We want a toy robot's arm to swing from the motion of its leg, through a link inside the torso. Datum: the hip axis; y rearward, z up.

The lower end goes on a 3 mm peg at y 6.6, z 0, which swings ±10° about the hip axis. The upper end goes on a 3 mm peg at y -4.5, z 56, which swings ±15° about the shoulder axis at y 0. Both pegs point inboard from faces in one plane. Fins stand 2.3 mm inboard of that plane and keep the link on its pegs.

The cell bay's floor is at y 2.4 from z 9.7 upward, and the link must pass in front of it. A frame's back face stands at y -6.6 between z 8 and 15, and its screw heads stand out behind it to y -4.7, at z 9 to 14. The 4 mm hip pin crosses the link's plane on the hip axis. A rocker moves behind the lower peg, with its front face at y 9.6.

The arm's joint slips before the link sees more than 9 N, push or pull. One pattern should serve both sides: 400,000 a year.

A straight bar between the pegs would run through the cell bay, so the link bends forward below it. It leaves the lower peg, bends at about y 4.4 and z 4 to go round the hip pin, turns up at about y -1.5 and z 7.6, and then runs nearly straight to the shoulder, between the bay and the frame's screw heads. At full swing it clears the pin and the heads by about 0.5 mm each.

The bend puts the bar about 6.2 mm off the line between the pegs. At 9 N that bends a straight section 4.4 wide and 2 mm thick to about 9 MPa. On the inside of the tight bend, and with the direct load, it comes to about 13 MPa, which is little for acetal. Sideways, a straight bar of this section would buckle at about 24 N.

The 2 mm thickness leaves 0.3 mm in all between the pegs' faces and the fins. The bar is flat and the same on both faces, so one moulding serves left and right. Bends have a 5 mm radius. The eyes are 5.4 mm across with 3.2 mm bores, free on the 3 mm pegs without bushes. The lower eye stands 0.3 mm clear of the rocker, so it must not grow.

CAD program (CadQuery, mm):

```python
"""Arm link, drawn flat from the hip axis: x is the brief's y, y is its z, and the thickness runs along z.
HIP_Z, SHOULDER_Z and ARM_LINK count heights from the floor."""

import cadquery as cq

HIP_Z = 96
SHOULDER_Z = 152
LINK_PEG_D = 3
LINK_T, LINK_W, EYE_D = 2, 4.4, 5.4
LEVER_R = 6.6
CRANK_R = 4.5
ARM_LINK = [(LEVER_R, HIP_Z), (4.4, 100), (-1.5, 103.6), (-CRANK_R, SHOULDER_Z)]  # from behind the hip, round the cell bay, to the front of the shoulder: an arm swings against its leg

way = [(y, z - HIP_Z) for y, z in ARM_LINK]
eyes = [way[0], way[-1]]
line = cq.Wire.makePolygon([cq.Vector(*p) for p in way]).fillet(5)
bar = (
    cq.Workplane("XY")
    .add(line)
    .toPending()
    .offset2D(LINK_W / 2)
    .extrude(LINK_T)
    .union(cq.Workplane("XY").pushPoints(eyes).circle(EYE_D / 2).extrude(LINK_T))
    .pushPoints(eyes)
    .circle((LINK_PEG_D + 0.2) / 2)
    .cutThruAll()
)

result = bar
```
